Under the steel cap of a 30 kV electron gun, silicone potting must stay pressed onto a ceramic insulator, without being crushed when it warms. Something springy is needed between the potting and the cap's roof.

- The cap's bore is Ø96.2, with a flat roof.
- The potting is poured up against this part, so its thickness is open. The highest live lead lies 43 below the roof and needs at least 20 of potting over it.
- Seating the cap displaces 2 cm³ of potting. Warming adds 0.4 cm³ per kelvin, from 20 °C up to 150 °C in a yearly bake.
- The cap is earthed; no electric field may stand across air pockets.
- 60 a year, one for each gun.

Potting hardly compresses, so the pad must give up the volume. At worst that is 2 + 0.4 × 130 = 54 cm³. Over a Ø96.1 disc, 72.5 cm², it comes to 7.4 mm. A 10 mm pad would lose three quarters of its height; 20 mm loses 37%, which a soft sponge can take. It also leaves 23 of potting over the highest lead.

The material is closed-cell silicone sponge, made conductive. Silicone stands the bake. Closed cells keep the liquid potting out when it is poured. Being conductive, the pad sits at the cap's potential, so its cells see no field.

It is a plain disc cut from sheet, 0.1 smaller than the bore, with no holes for the potting to run into. How much height it recovers after repeated bakes is to be tested.

The part in OpenSCAD (millimetres):

```openscad
// Cap pad.

$fn = 192;

spigot_d = 96;
cap_pad_t = 20;

// closed-cell conductive silicone sponge: the potting's spring, and its room to swell, 2 cm3 on seating and 0.4 cm3 a kelvin
module cap_pad() {
    cylinder(d = spigot_d + 0.1, h = cap_pad_t);
}

cap_pad();
```
